Two gripper jaws have to move apart and together as a piston rises 5.25 mm and falls, and this part joins the piston to them. Measured on the axis from the pocket floor where it rests, each closed jaw has an oblique T-recess, 6 mm wide and 2.5 mm thick behind a 3.2 mm throat, whose outer face leans inward 3 in 5 from x = 10.0 mm; the pocket is 20.4 x 6 mm, and a cover lies at z = 9. Below, it runs in a 6 mm bush from z = -8.7 to -2.7 and a rod seal up to z = -0.8, and meets the piston's 6 mm socket and M3 screw at z = -23.5. At 8 bar it carries 126 N up and 190 N down, sometimes all on one jaw, greased; 1,500 a year.

Head and rod are one piece of 16MnCr5, so no joint lies between rod and ramps. The rod is turned and the head milled; after case hardening, rod and slides are ground, since both rub under load.

The head carries two T-shaped slides, 5.6 mm wide and 2.4 mm thick, on a web of 2.8 mm. In the jaws' recesses they have 0.1 mm of play across the ramp, and they can both push and pull. The head is 3.55 mm high: after 5.25 mm of travel it stops 0.2 mm short of the cover. Its 17 mm length clears the pocket, and chamfered noses find the jaws at assembly.

The rod is 5.95 mm in diameter and has a tapered end to enter its seal. Its grinding relief is only 0.7 mm long, right under the head, so that it stays above the seal and bush.

The part in CadQuery (millimetres):

```python
"""Wedge, drawn at its height in the gripper: the pocket floor, the brief's z = 0, is at z = 27 here."""

import math
import cadquery as cq

TAP_DRILL = {2: 1.6, 2.5: 2.05, 3: 2.5, 5: 4.2}
DRILL_ANGLE = 140
LEAD_ANGLE = 30  # lead-ins that a seal passes
THREAD_MOUTH = 0.1  # a thread's countersink, over its diameter
HEAD_L = 44
SLOT_Z = 28.5
POCKET_Z = 27
ROD_D = 6
ROD_PLAY = 0.05
SLOPE = 3 / 5  # jaw travel to piston travel
RAMP = math.atan(SLOPE)  # from the piston's axis
PUSH_LEVEL = 7.8
PULL_LEVEL = 5.3
CORE_LEVEL = 2.7
RAMP_PLAY = 0.1  # room for the quench, since the jaw's recess is milled to size and not ground
WEDGE_L, WEDGE_W, WEDGE_H, WEB_W, NOSE_LEAD = 17, 5.6, 3.55, 2.8, 0.4
ROD_END_Z, ROD_LEAD, NECK_D, NECK_H = 3.5, 0.25, 5.4, 0.7  # the grinding relief stays above seal and bush
ROD_M, ROD_THREAD, ROD_DRILL = 3, 7, 8


def lead(radial):
    """Length of a seal's lead-in."""
    return radial / math.tan(math.radians(LEAD_ANGLE))


def point(d):
    """Length of a drill's point."""
    return d / 2 / math.tan(math.radians(DRILL_ANGLE / 2))


def ramp_plane(level, side=1):
    """A plane along a ramp: x runs down the slope, z points outward and up."""
    c, s = math.cos(RAMP), math.sin(RAMP)
    return cq.Plane(
        origin=(side * level * c, 0, SLOT_Z + level * s),
        xDir=(side * s, 0, -c),
        normal=(side * c, 0, s),
    )


def turned(*points):
    """A turned shape, from the (diameter, z) points of its half section."""
    return (
        cq.Workplane("XZ")
        .polyline([(d / 2, z) for d, z in points])
        .close()
        .revolve(360, (0, 0, 0), (0, 1, 0))
    )


# Head: two ramps, each undercut from both sides to a T-shaped slide
wedge = cq.Workplane("XY", origin=(0, 0, POCKET_Z)).box(
    WEDGE_L, WEDGE_W, WEDGE_H, centered=(True, True, False)
)
for side in (-1, 1):
    above_ramp = (
        cq.Workplane(ramp_plane(PUSH_LEVEL - RAMP_PLAY / 2, side))
        .rect(HEAD_L, 2 * WEDGE_W)
        .extrude(WEDGE_L)
    )
    undercut = (
        cq.Workplane(ramp_plane(CORE_LEVEL, side))
        .rarray(1, WEB_W + WEDGE_W, 1, 2)
        .rect(HEAD_L, WEDGE_W)
        .extrude(PULL_LEVEL + RAMP_PLAY / 2 - CORE_LEVEL)
    )
    wedge = wedge.cut(above_ramp).cut(undercut)

# Lead-ins round the underside of both noses
wedge = wedge.cut(
    cq.Workplane("XZ")
    .pushPoints([(-WEDGE_L / 2, POCKET_Z), (WEDGE_L / 2, POCKET_Z)])
    .polygon(4, 2 * NOSE_LEAD)
    .extrude(WEDGE_W, both=True)
)
for side in (-1, 1):
    wedge = wedge.cut(
        cq.Workplane("YZ")
        .workplane(offset=side * ROD_D)
        .pushPoints([(-WEDGE_W / 2, POCKET_Z), (WEDGE_W / 2, POCKET_Z)])
        .polygon(4, 2 * NOSE_LEAD)
        .extrude(side * WEDGE_L / 2)
    )

# Rod, with a lead-in for its seal and a grinding relief under the head
d = ROD_D - ROD_PLAY
rod = turned(
    (0, ROD_END_Z), (d - 2 * ROD_LEAD, ROD_END_Z), (d, ROD_END_Z + lead(ROD_LEAD)),
    (d, POCKET_Z - NECK_H), (NECK_D, POCKET_Z - NECK_H), (NECK_D, POCKET_Z), (0, POCKET_Z))

# Tapped hole in the rod's end, countersunk
drill_d = TAP_DRILL[ROD_M]
tapped_hole = turned(
    (0, ROD_END_Z), (ROD_M + THREAD_MOUTH, ROD_END_Z), (ROD_M, ROD_END_Z + THREAD_MOUTH / 2),
    (ROD_M, ROD_END_Z + ROD_THREAD), (drill_d, ROD_END_Z + ROD_THREAD),
    (drill_d, ROD_END_Z + ROD_DRILL), (0, ROD_END_Z + ROD_DRILL + point(drill_d)))

result = wedge.union(rod).cut(tapped_hole)
```
